This piece closes the top of a tabletop robot's torso and carries the servo that pans its head. Datum: centre of its top face, x sideways, y to the rear.

The side walls' outer faces are at x ±53.5; their bent flanges offer M2 threads from below at x ±46, y ±11.5. The front plate's outer face is at y -21.0, with M2 threads at x ±13, 8 below the datum. A chest and a back cover end at y ±20.3.

The head servo hangs underneath. Its 11.6 mm collar comes up at y -3.5 and must stand clear above the top, with a 5.6 mm gear cover beside it at y 3.1. Its two M2 screws are at y -12.1 and 15.7. The head weighs about 55 g, and the servo stalls at 0.18 N m. Indoor use; 1,000 a year.

The head asks little: at stall its two screws, 27.8 mm apart, take 0.18 / 0.0278 = 6.5 N each. The deck's main work is to tie both side walls and the front plate together, so it is 1.52 mm aluminium, laser-cut with a single bend.

The flat is 107 x 40 mm. That is flush with the walls and leaves 0.3 mm to each cover. At the front a lip, 40 mm wide and 11 mm deep, folds down over the front plate and takes two screws there. It also stiffens the edge. These two holes and the four over the side walls are 2.4 mm, because bends decide where their threads end up.

The servo's collar passes a 12.2 mm hole with 0.3 mm all round. A 6.4 mm slot runs back from that hole to clear the gear cover, so the servo can sit close under the sheet.

The model, in FreeCAD:

```python
"""Deck. z = 0 is its underside, so the datum on its top face lies at z = 1.52."""

import math
import FreeCAD as App
import Part
from FreeCAD import Vector

SHEET = 1.52
RELIEF = 1.5
CORNER = 1.5
M2_HOLE = 2.2
M2_WIDE = 2.4
NUT_AT = 7.5
SERVO_FACE = 19.5
WALL = 53.5
DECK = 90
PLATE_Y = SERVO_FACE + SHEET
WALL_SCREW_X = WALL - NUT_AT
DECK_SCREW_Y = 11.5
DECK_LIP_HALF, DECK_LIP, DECK_LIP_SCREW = 20, 11, (13, 82)
DECK_HOLE = (8.5, 1)
COVER_EDGE_Y = 20.3
NECK_Y = -3.5
MICRO_CL = 22.8  # case length
MICRO_HX = 27.8  # pitch of the ear holes along the case
MICRO_AX = 6.1  # output's axis from the nearer end of the case
MICRO_BOSS = 11.6  # collar round the output, diameter
MICRO_GEAR = 5.6  # second round cover beside the collar, diameter
MICRO_HOLES = [MICRO_CL / 2 - MICRO_AX + k * MICRO_HX / 2 for k in (-1, 1)]  # behind the axis


def tan(angle):
    return math.tan(math.radians(angle))


def setback(angle, t):
    """From a bend's outside corner to where the flat begins."""
    return 2 * t * tan(abs(angle) / 2)


BEND = setback(90, SHEET)


def holes(d, points):
    return [Part.makeCylinder(d / 2, SHEET, Vector(x, y, 0)) for x, y in points]


def pair(x, y):
    return [(-x, y), (x, y)]


def tab(width, height, hole, at):
    """A plain flange with rounded corners."""
    sheet = Part.makeBox(width, height - BEND, SHEET, Vector(-width / 2, BEND, 0))
    corners = [e for e in sheet.Edges
               if abs(e.CenterOfMass.y - height) < 1e-4 and abs(e.CenterOfMass.z - SHEET / 2) < 1e-4]
    sheet = sheet.makeFillet(min(CORNER, (height - BEND) / 2), corners)
    return sheet.cut(holes(hole, at))


# flat sheet
depth = 2 * (COVER_EDGE_Y - 0.3)
plate = Part.makeBox(2 * WALL, depth, SHEET, Vector(-WALL, -depth / 2, 0))
plate = plate.makeFillet(1, [e for e in plate.Edges if e.BoundBox.ZLength > SHEET / 2])

cutters = holes(MICRO_BOSS + 0.6, [(0, NECK_Y)])
# clears the servo's second gear cover
gear_r = (MICRO_GEAR + 0.8) / 2
gear_y = NECK_Y + MICRO_BOSS / 2 - 1 + 10 / 2 - gear_r
cutters.append(Part.makeBox(2 * gear_r, gear_y - NECK_Y, SHEET, Vector(-gear_r, NECK_Y, 0)))
cutters += holes(2 * gear_r, [(0, gear_y)])
cutters += holes(M2_HOLE, [DECK_HOLE, *[(0, NECK_Y + y) for y in MICRO_HOLES]])
cutters += holes(M2_WIDE, pair(WALL_SCREW_X, -DECK_SCREW_Y) + pair(WALL_SCREW_X, DECK_SCREW_Y))

# room for the bend, with round reliefs at its ends
bend_y = -PLATE_Y - SHEET + BEND
room = DECK_LIP_HALF + RELIEF
cutters.append(Part.makeBox(2 * room, BEND + 0.1, SHEET, Vector(-room, bend_y - BEND - 0.1, 0)))
cutters += holes(RELIEF, pair(DECK_LIP_HALF + RELIEF / 2, bend_y))
plate = plate.cut(cutters)

# bend down to the lip
section = Part.Face(Part.makePolygon([
    Vector(-DECK_LIP_HALF, bend_y, 0),
    Vector(DECK_LIP_HALF, bend_y, 0),
    Vector(DECK_LIP_HALF, bend_y, SHEET),
    Vector(-DECK_LIP_HALF, bend_y, SHEET),
    Vector(-DECK_LIP_HALF, bend_y, 0),
]))
bend = section.revolve(Vector(0, bend_y, -SHEET), Vector(1, 0, 0), 90)

lip = tab(2 * DECK_LIP_HALF, DECK_LIP, M2_WIDE, pair(DECK_LIP_SCREW[0], DECK - DECK_LIP_SCREW[1]))
stand = App.Placement(Vector(0, -PLATE_Y - SHEET, SHEET), App.Rotation(Vector(1, 0, 0), -90))
lip = lip.transformed(stand.toMatrix())

result = plate.multiFuse([bend, lip]).removeSplitter()
Part.show(result)
```
